Below a rudder's foot, the two 1.2 mm skins of an aircraft's fixed fin end at one level, and something must hold them apart and close the gap there; 80 are needed a year. Taking the rudder's axis at that level as zero, the space between the skins is about 30 mm wide 12 mm aft, 17.5 mm wide 100 mm aft, and runs out near the trailing edge at 203 mm. A 10 mm rudder tube, raked 22°, turns on that axis and must stay free, the rudder's foot stands 4 mm above the skins' edge and dips to about 1.3 mm above it at its full swing of 25°, and the only loads are air pressure of about 1.2 kPa and handling.

It is a spacer with a visible top face, and the loads are small, so I laser-cut it from 6 mm plywood and paint it. The 6 mm edge gives each skin a glue face, which thin metal sheet would not.

The top lies level with the skins' edges and leaves the rudder its 4 mm, and the 1.3 mm at full swing; glue that is squeezed out there must be wiped off flush. The rib starts about 12 mm behind the rudder's axis; with the tube's rake counted, some 6 mm stays free.

The outline is the fin's section less skin and glue. The fin changes with height, so I take the smaller of the sections at the rib's two faces: a square-cut edge then never pushes a skin out. It tapers from about 30 mm to 4 mm over 162 mm and stops there, because a thinner plywood tail would break off. The rib alone doesn't close the whole gap: behind it is a slit about 4.5 mm wide, which runs out over 23 mm. I have it filled with thickened epoxy when the rib is glued in, as deep as the rib is thick. That takes about 0.3 ml, mixed stiff enough not to sag into the fin. It is wiped off flush, so that the rudder keeps its 4 mm there, and painted like the rib once it has set.

The model, in build123d:

```python
"""Fin root rib. Its underside lies on z = 0 and its visible face on z = 6; x runs aft, and the rudder's axis passes the visible face at x = 2980.4."""

import math
from functools import cache
from typing import NamedTuple
from build123d import *

UPPER, LOWER = 1, -1
BOND = 0.15  # glue line between a frame and its skin
SEAM = 0.095  # half the glue line where two half skins meet
BLUNT = 5
THIN_PLY = 6
TAIL_WALL = 1.2
FIN_FRAMES = {"front": (2716, 400), "rear": (2878, 650)}  # x, top
RUDDER_X = 2982
RUDDER_Z = (278, 734)
RUDDER_GAP = 4
X = Vector(1, 0, 0)


def steps(first, last, count):
    return [first + (last - first) * k / count for k in range(count + 1)]


def between(x, xs, values):
    """The value at x on the straight line through two stations."""
    return values[0] + (values[1] - values[0]) * (x - xs[0]) / (xs[1] - xs[0])


def solve(function, low, high):
    """Where the function passes zero between low and high."""
    rising = function(high) > function(low)
    for _ in range(40):
        middle = (low + high) / 2
        low, high = (low, middle) if (function(middle) > 0) == rising else (middle, high)
    return middle


def smooth(points):
    return Edge.make_spline([Vector(p) for p in points], parameters=list(range(len(points))))


class Panel(NamedTuple):
    """A straight-tapered flying surface with a NACA four-digit thickness: x along the chord, y along the span."""
    span: tuple
    noses: tuple
    chords: tuple
    thickness: float
    camber: float = 0

    def nose(self, y):
        return between(y, self.span, self.noses)

    def tail(self, y):
        return self.nose(y) + between(y, self.span, self.chords)

    def point(self, y, f, inset=0, face=UPPER):
        """x and height over the chord, at the fraction f squared of the chord, inset from that face."""
        def outside(f):
            u, chord = f * f, self.tail(y) - self.nose(y)
            half = 5 * self.thickness * (0.2969 * f - 0.126 * u - 0.3516 * u ** 2 + 0.2843 * u ** 3 - 0.1036 * u ** 4)
            return self.nose(y) + chord * u, chord * (half + face * self.camber * u * (1 - u) * (2 + 3.375 * (1 - u)))
        (x, z), (x0, z0), (x1, z1) = outside(f), outside(f - 1e-5), outside(f + 1e-5)
        run = math.hypot(x1 - x0, z1 - z0)
        return x + inset * (z1 - z0) / run, z - inset * (x1 - x0) / run

    def fraction(self, x, y, inset=0, face=UPPER):
        return solve(lambda f: self.point(y, f, inset, face)[0] - x, 0, 1.02)

    def height(self, x, y, inset=0, face=UPPER):
        return self.point(y, self.fraction(x, y, inset, face), inset, face)[1]

    def curve(self, y, inset, face=UPPER):
        """One face of the section, from seam to seam."""
        ends = [solve(lambda f: self.point(y, f, inset, face)[1] - SEAM, 0.5, end) for end in (0, 1.02)]
        return Wire([smooth([(x, y, z) for x, z in (self.point(y, f, inset, face) for f in steps(*ends, 24))])])

    def outline(self, y, inset=0, depth=5, rounded=False):
        """The whole section, drawn in XY, cut off square or rounded where its tail has thinned to depth."""
        end = solve(lambda x: self.height(x, y, inset, UPPER) + self.height(x, y, inset, LOWER) - depth, (self.nose(y) + self.tail(y)) / 2, self.tail(y))
        upper, lower = (smooth([(x, face * z) for x, z in (self.point(y, f, inset, face) for f in steps(0, self.fraction(end, y, inset, face), 24))]) for face in (UPPER, LOWER))
        tail = Edge.make_three_point_arc(lower @ 1, (lower @ 1 + upper @ 1 + X * 0.85 * depth) / 2, upper @ 1) if rounded else Edge.make_line(lower @ 1, upper @ 1)
        return Face(Wire([lower, tail, upper]))


FIN = Panel((150, 738), (2522, 2898), (628 + BLUNT, 412 + BLUNT), 0.085)
TAIL_INSET = TAIL_WALL + BOND


def fin_rib(z, first=None, last=None):
    """A level rib, from x = first to x = last."""
    with BuildPart() as part:
        with BuildSketch():
            add(FIN.outline(z, TAIL_INSET, 4))
            add(FIN.outline(z + THIN_PLY, TAIL_INSET, 3), mode=Mode.INTERSECT)
            for x, way in ((first, X), (last, -X)):
                if x:
                    split(bisect_by=Plane((x, 0, 0), z_dir=way))
        extrude(amount=THIN_PLY)
    return part.part


FIN_RIB_Z = {"root": RUDDER_Z[0] - RUDDER_GAP - THIN_PLY, "middle": FIN_FRAMES["front"][1], "top": FIN.span[1] - THIN_PLY}


@cache
def make_fin_root_rib():
    """The slit behind its tail is filled flush with thickened epoxy when it is glued in."""
    return fin_rib(FIN_RIB_Z["root"], first=RUDDER_X + 10)


result = make_fin_root_rib()
```
